- Inner frame of the right aileron of a target drone; two 0.95 mm skins cover it and it turns them.
- Datum: hinge line, x from the aileron's inner end, 153 mm long.
- Outside of the skins: nose radius 9.4 at the inner end and 7.3 at the outer, tapering to a 1.2 mm edge 105 and 73 mm behind.
- Hinges at x 25 and 136: each a flat eye, 2.5 thick, 5 high, reaching 18 mm back from the hinge line. Knuckles are 7 wide.
- Pushrod: its ball joint is centred at x 0.5, 25 mm under the hinge line at neutral. It bears on a face at x 4 and is held by an M4 screw.
- Torque: 3 N m rated; the servo can reach 5.5 N m.
- Travel 20° each way. 100 a year.

Nose, ribs, hinge seats and drive horn all in one piece would be costly to machine and too few to mould, so I print it in PA12 powder.

It lies 1.05 mm under the outer shape: the skin and its bond line. Between the hinges it is only a 1.4 mm nose shell, a 3 mm rib in the middle and a trailing strip, which leaves 45 mm cells. Solid ends, 34 and 26 mm long, hold the hinge eyes, in pockets with 0.18 mm a side for adhesive and print error.

The horn is 8 mm thick and widens to a 28 mm foot. At 5.5 N m the rod pushes with 220 N at 25 mm, which bends the foot to about 5 MPa, against some 45 for the material. A 5 mm hole, 7 mm deep, takes an M4 threaded insert, since a thread in nylon would wear with repeated removal.

The part in FreeCAD (millimetres):

```python
"""Right aileron core. The origin lies on the hinge line, 26 mm outboard of the aileron's inner end, so x here is 26 less than x from that end; y points forward and z up."""

import math
import FreeCAD as App
import Part
from FreeCAD import Vector

WING_ROOT, WING_TIP = (110, 1724, 481, 68), (687, 847, 603, 20)
FOIL = 1.0585  # brings the section v - v^4 to half the thickness
RIB_T = 3
PIVOT = (461, 655)
INNER, OUTER = 435, 588
HINGES = (460, 571)
EDGE_T = 1.2
SURFACE_SKIN = 0.95
SURFACE_BOND = 0.1
CORE_WALL, CORE_NOSE, CORE_BLOCK = 1.4, 5, 18  # the core's nose shell reaches that far behind the hinge line; width of its blocks
EYE_T = 2.5
EYE_W = 5
EYE_LENGTH = 18
POCKET_BOND = 0.18  # on each side of an eye in the core: it takes up what print and stock stray by
NOTCH_W, NOTCH_DEPTH, ROUTED_R = 8.5, 4.2, 3.2
HORN_L = 28  # foot of an aileron's horn
ARM = 25
ARM_FACE = -22
LEVER_T = 8
LEVER_TIP = 5.5
CLEAR = {3: 3.4, 4: 4.5, 5: 5.5, 6: 6.6}


def along_hinge(s):
    return s - PIVOT[0]


def brick(x, y, z):
    return Part.makeBox(x[1] - x[0], y[1] - y[0], z[1] - z[0], Vector(x[0], y[0], z[0]))


def section(s):
    """Leading edge, trailing edge and thickness at s along the span."""
    share = (s - WING_ROOT[0]) / (WING_TIP[0] - WING_ROOT[0])
    return [a + (b - a) * share for a, b in zip(WING_ROOT[1:], WING_TIP[1:])]


def half(s, y):
    """Height of the skin's outer face above the chord plane."""
    lead, trail, thick = section(s)
    v = math.sqrt(max(lead - y, 0) / (lead - trail))
    return FOIL * thick * (v - v**4) + EDGE_T / 2 * v**2


def surface_section(u, inset=0):
    """A round nose on the hinge line and a wedge to the trailing edge; with inset, a face under it."""
    s = PIVOT[0] + u
    r = half(s, PIVOT[1])
    chord = PIVOT[1] - section(s)[1]
    chord *= (r - inset - EDGE_T / 2) / (r - EDGE_T / 2)
    r -= inset
    nose = Part.Arc(Vector(u, 0, r), Vector(u, r, 0), Vector(u, 0, -r)).toShape()
    wedge = Part.makePolygon([
        Vector(u, 0, -r),
        Vector(u, -chord, -EDGE_T / 2),
        Vector(u, -chord, EDGE_T / 2),
        Vector(u, 0, r),
    ])
    return Part.Wire([nose] + wedge.Edges)


def surface_body(inset=0):
    """In the hinge's axes, and longer than the surface at both ends."""
    ends = along_hinge(INNER) - 30, along_hinge(OUTER) + 30
    return Part.makeLoft([surface_section(u, inset) for u in ends], True, True)


def notch(u):
    """What the router takes off for a hinge."""
    block = brick((u - NOTCH_W / 2, u + NOTCH_W / 2), (-NOTCH_DEPTH, 30 - NOTCH_DEPTH), (-20, 20))
    return block.makeFillet(ROUTED_R, [e for e in block.Edges if e.BoundBox.ZLength > 1])


def pocket(u, width, depth, height):
    """Takes a hinge eye."""
    return brick((u - width / 2, u + width / 2), (-depth, 0), (-height / 2, height / 2))


def surface_core():
    """The frame that both skins are bonded to, in the hinge's axes: a nose shell, thin ribs, a trailing strip, and a block for each hinge."""
    hinges, inset = [along_hinge(s) for s in HINGES], SURFACE_SKIN + SURFACE_BOND
    solid, hollow = surface_body(inset), surface_body(inset + CORE_WALL)
    a, b = hinges[0] + CORE_BLOCK / 2, hinges[1] - CORE_BLOCK / 2
    cells = [(a, (a + b - RIB_T) / 2), ((a + b + RIB_T) / 2, b)]
    core = solid.common(brick((along_hinge(INNER), along_hinge(OUTER)), (-200, 50), (-50, 50)))
    for u in hinges:
        core = core.cut(notch(u))
    for cell in cells:
        core = core.cut(hollow.common(brick(cell, (-CORE_NOSE - 1, 20), (-20, 20))))
        ends = [(u, min(v.Y for v in surface_section(u, inset + CORE_WALL).Vertexes)) for u in cell]
        outline = [Vector(u, y, -20) for u, y in ends + [(u, -CORE_NOSE) for u in cell[::-1]]]
        window = Part.Face(Part.makePolygon(outline + outline[:1]))
        core = core.cut(window.extrude(Vector(0, 0, 40)))
    for u in hinges:
        core = core.cut(pocket(u, EYE_T + 2 * POCKET_BOND, EYE_LENGTH + POCKET_BOND, EYE_W + 2 * POCKET_BOND))
    return core.removeSplitter()


def hull(x, circles):
    """Face at x around circles (y, z, radius), which are given counterclockwise."""
    count = len(circles)
    normals = []
    for i, (y, z, r) in enumerate(circles):
        y2, z2, r2 = circles[(i + 1) % count]
        normals.append(math.atan2(z2 - z, y2 - y) - math.acos((r - r2) / math.hypot(y2 - y, z2 - z)))

    def point(circle, angle):
        y, z, r = circle
        return Vector(x, y + r * math.cos(angle), z + r * math.sin(angle))

    edges = []
    for i, circle in enumerate(circles):
        start, end = normals[i - 1], normals[i]
        turn = (end - start) % (2 * math.pi)
        edges.append(Part.Arc(point(circle, start), point(circle, start + turn / 2), point(circle, end)).toShape())
        edges.append(Part.LineSegment(point(circle, end), point(circles[(i + 1) % count], end)).toShape())
    return Part.Face(Part.Wire(edges))


blank = surface_core()
horn = hull(ARM_FACE, [(0, -ARM, LEVER_TIP + 0.5), (-2, -3, 2), (2 - HORN_L, -1, 2)]).extrude(Vector(LEVER_T, 0, 0))
part = blank.fuse(horn).removeSplitter()
for d, depth in ((5, 7), (CLEAR[4], LEVER_T + 1)):
    part = part.cut(Part.makeCylinder(d / 2, depth + 1, Vector(ARM_FACE - 1, 0, -ARM), Vector(1, 0, 0)))

result = part
Part.show(result)
```
